The last spur gear in a mopping robot's drive turns the vertical shaft to the wheels. Heights are above the floor, radii from the shaft.

- Driver: acetal pinion, 19 teeth, module 0.6, 20°, axis 29.7 mm away, teeth from z 43 to 47. We want a ratio of 80 to 19.
- The pinion's own larger wheel passes at z 47 to 50 and comes within 11.4 mm of the shaft.
- Shaft: 3 mm, stainless, knurled end, top at z 55.3.
- Under the gear a swivel bearing stands up round the shaft: 15 mm across up to z 47.5, 12 mm up to 48.7, 7.8 mm up to 49.8.
- The lid above offers a plain acetal bearing, 6.2 mm bore, z 52.2 to 56.8.

Torque is 34 mN m running and 156 if the motor stalls, at about 150 rpm, greased. Make it for 100,000 robots a year, one in each.

The bearing stands right where the gear's hub would be, so the gear is dished over it. The teeth lie at z 43.3 to 46.3. From the web a bell, 17 mm inside and about 20 outside, rises over the bearing, to z 50.1 inside. Its outside stays 1.4 mm clear of the passing wheel.

At stall the teeth carry 156 / 24 = 6.5 N. Over a 3 mm face that is about 9 MPa in the root, which moulded nylon bears easily; it also runs well against the acetal pinion and in the acetal lid.

It has to be nylon 12, though, not the commoner nylon 6. From room air to the damp of a mopping robot nylon 6 grows by about 0.7 %, which is 0.17 mm at the tips' radius of 24.6 mm. The tips have only 0.15 mm to the pinion's roots, and 0.16 mm of growth takes up the whole backlash of 0.12 mm, so the teeth would run tight and could bind. Nylon 12 grows about a quarter as much, some 0.04 mm, which leaves 0.11 mm at the roots and 0.09 mm of backlash, and it bears the 9 MPa as well.

The 6 mm hub is pressed on the shaft over 5.2 mm. The bore is 2.95 mm, which strains it by only 1.7 %, and the knurl carries the torque. The bore ends at a stop, so the shaft's end sets the height, and a 1.4 mm hole above lets the air out. The web is 1.6 mm thick.

CAD program (CadQuery, mm):

```python
"""Output gear, in nylon 12: nylon 6 would swell in the damp and close the backlash. Its hub is pressed home on the shaft's end, and runs in the gearbox lid.

The part's z = 0 is the underside of its teeth, 43.3 above the floor; the constants that end in _Z are heights above the floor.
"""

import math
import cadquery as cq

THIN = 1.8  # inner mouldings
RIB = 1.4
FINE_DRAFT = 0.6  # ribs, bosses and bores
INSIDE_R = 0.8
SHAFT_PRESS_D = 2.95
AIR_HOLE_D = 1.4
CHAMBER_Z = 32.5
FLANGED_BUSH_FLANGE = 15  # flange diameter
BEARING_L = 15  # over both flanges
CLIP_T = 0.7
CLIP_Z = CHAMBER_Z + BEARING_L + 0.5  # underside of the 12 mm clip, 0.5 above the swivel bearing's upper flange
JOURNAL_Z = CLIP_Z + CLIP_T + 1.1
MODULE = 0.6
PRESSURE_ANGLE = 20
BACKLASH = 0.12
OUTPUT_TEETH = 80
FACE_W = 3
WEB = 1.6
HUB_D = 6
OUTPUT_Z = 43.3
BELL_D, BELL_Z = FLANGED_BUSH_FLANGE + 2, JOURNAL_Z + 0.3  # the output gear is dished over the swivel's bearing
SHAFT_TOP_Z, OUTPUT_TOP_Z = 55.3, 56.5


def polar(r, angle):
    return r * math.cos(math.radians(angle)), r * math.sin(math.radians(angle))


def post(d, root, tip, draft=FINE_DRAFT):
    """A round boss or core on the axis, d across at its tip and wider toward its root."""
    wide = d / 2 + abs(tip - root) * math.tan(math.radians(draft))
    low, high = (wide, d / 2) if tip > root else (d / 2, wide)
    return cq.Workplane(obj=cq.Solid.makeCone(low, high, abs(tip - root), cq.Vector(0, 0, min(root, tip))))


def cylinder(d, z0, z1):
    return cq.Workplane("XY", origin=(0, 0, z0)).circle(d / 2).extrude(z1 - z0)


def half_tooth(teeth, r):
    """Half the angle, in radians, that an involute tooth takes at radius r."""
    involute = lambda a: math.tan(a) - a
    pitch_r, pressure = MODULE * teeth / 2, math.radians(PRESSURE_ANGLE)
    return (math.pi * MODULE - BACKLASH) / (4 * pitch_r) + involute(pressure) - involute(math.acos(pitch_r * math.cos(pressure) / r))


def gear(teeth):
    """A spur gear's outline, with a tooth on +x."""
    pitch_r = MODULE * teeth / 2
    root, tip = pitch_r - 1.25 * MODULE, pitch_r + MODULE
    middle = (root + tip) / 2
    at = lambda r, side, k: polar(r, 360 * k / teeth + side * math.degrees(half_tooth(teeth, r)))
    outline = cq.Workplane("XY").moveTo(*at(root, -1, 0))
    for k in range(teeth):
        if k:
            outline = outline.lineTo(*at(root, -1, k))
        outline = (
            outline.threePointArc(at(middle, -1, k), at(tip, -1, k))
            .lineTo(*at(tip, 1, k))
            .threePointArc(at(middle, 1, k), at(root, 1, k))
        )
    return outline.close()


OUTPUT_RIM_BORE_D = MODULE * (OUTPUT_TEETH - 2.5) - 2 * THIN

bell, seat, top = BELL_Z - OUTPUT_Z, SHAFT_TOP_Z - OUTPUT_Z, OUTPUT_TOP_Z - OUTPUT_Z

hollow = post(BELL_D, 0, bell).faces(">Z").edges().fillet(INSIDE_R)
hub = cylinder(HUB_D, bell + WEB, top).faces(">Z").edges().chamfer(0.3)

result = (
    gear(OUTPUT_TEETH)
    .extrude(FACE_W)
    .cut(post(OUTPUT_RIM_BORE_D, FACE_W, WEB))
    .union(post(BELL_D + 2 * RIB, WEB, bell + WEB))
    .cut(hollow)
    .union(hub)
    .cut(cylinder(SHAFT_PRESS_D, bell, seat))
    .cut(cylinder(AIR_HOLE_D, seat, top))
    .cut(post(SHAFT_PRESS_D, bell, bell + 0.3, draft=45))
)
```
